This upright pin lets a heavy caster wheel swivel freely under the leg of a vineyard sprayer. Take heights from the underside of the caster's yoke, a 60 × 60 × 3 mm tube in which the pin is fixed for good. A seal lip for a 38 mm shaft runs at 65 to 72 mm. A taper roller bearing of 30 mm bore starts at 73 mm, and one of 25 mm bore lies from 200 to 215 mm. Above it come a 3 mm washer and a 24 mm high M20 lock nut, which sets both bearings. The tyre meets the ground 565 mm below the datum and 178 mm behind the pin, with 1,630 N upward and, at worst, 1,362 N rearward. Grease fills the bearing space. Production is 40 pins a year.

The worst section is the 30 mm seat, just above its shoulder. The moment there is 1,362 × 0.638 + 1,630 × 0.178 = 1,159 N m. With a section modulus of 2,650 mm³ that is 437 MPa, which would yield S355. So I use 42CrMo4, which yields above 650 MPa when quenched and tempered. The price is preheating before it is welded into the yoke.

If the corner at the foot of this seat were sharp, a fatigue crack would start there. So it has a 0.8 mm radius, which clears the bearing's own 1 mm corner. The step at 165 mm has the same radius.

Below the shoulder the pin is 38 mm thick, at about 215 MPa. This part runs through both walls of the yoke, stands 4 mm proud underneath for the weld, and is also the seal's running surface.

The pin steps from 30 to 25 mm at 165 mm, so the lower bearing passes the upper seat freely. The 25 mm seat ends 2 mm below the upper bearing's top, so the nut loads the bearing and not the shoulder. The M20 end reaches 246 mm, 4 mm past the nut.

It is turned from bar, and its bearing seats and the seal's running surface are ground.

CAD program (CadQuery, mm):

```python
"""Kingpin. z = 0 is the ground, so the yoke's underside lies at z = 565.

The sleeve is the housing of the pin's two bearings, fitted into the leg's foot from below.
"""

import cadquery as cq

CHAMFER = 1
MEDIUM_TUBE = (60, 60, 3)
WELD_PROUD = 4
LEG_FOOT = 660
YOKE_Z = 595
YOKE_LOW = YOKE_Z - MEDIUM_TUBE[0] / 2
LOWER_BEARING, UPPER_BEARING = (30, 55, 17), (25, 47, 15)  # taper rollers 32006 and 32005
KINGPIN_ROOT_D, KINGPIN_STEP = 38, 100
KINGPIN_FILLET = 0.8  # against fatigue, in the inner corners below both bearings; it clears the lower bearing's own 1 mm corner
SWIVEL_SEAL = (KINGPIN_ROOT_D, LOWER_BEARING[1], 7)
SLEEVE_LENGTH, SLEEVE_HEAD = 150, (68, 30)
SLEEVE_Z = LEG_FOOT - SLEEVE_HEAD[1]
SWIVEL_LOW = SWIVEL_SEAL[2] + 1  # underside of the lower bearing in the sleeve
AXLE_THREAD, AXLE_THREAD_LENGTH = 20, 31
KINGPIN_TOP = SLEEVE_Z + SLEEVE_LENGTH


def step(d, start, end):
    """A round step of the pin, with a chamfer on its upper edge."""
    return (
        cq.Workplane("XY", origin=(0, 0, start))
        .circle(d / 2)
        .extrude(end - start)
        .faces(">Z")
        .edges()
        .chamfer(CHAMFER / 2)
    )


inner_corners = ((LOWER_BEARING[0], SLEEVE_Z + SWIVEL_LOW), (UPPER_BEARING[0], SLEEVE_Z + KINGPIN_STEP))  # (diameter, z)

piece = (
    step(KINGPIN_ROOT_D, YOKE_LOW - WELD_PROUD, SLEEVE_Z + SWIVEL_LOW)
    .faces("<Z")
    .edges()
    .chamfer(CHAMFER / 2)
    .union(step(LOWER_BEARING[0], SLEEVE_Z + SWIVEL_LOW, SLEEVE_Z + KINGPIN_STEP))
    .union(step(UPPER_BEARING[0], SLEEVE_Z + KINGPIN_STEP, KINGPIN_TOP - 2))
    .union(step(AXLE_THREAD, KINGPIN_TOP - 2, KINGPIN_TOP + AXLE_THREAD_LENGTH))
)

result = (
    piece.edges("%CIRCLE")
    .filter(lambda e: (round(2 * e.radius(), 3), round(e.Center().z, 3)) in inner_corners)
    .fillet(KINGPIN_FILLET)
)
```
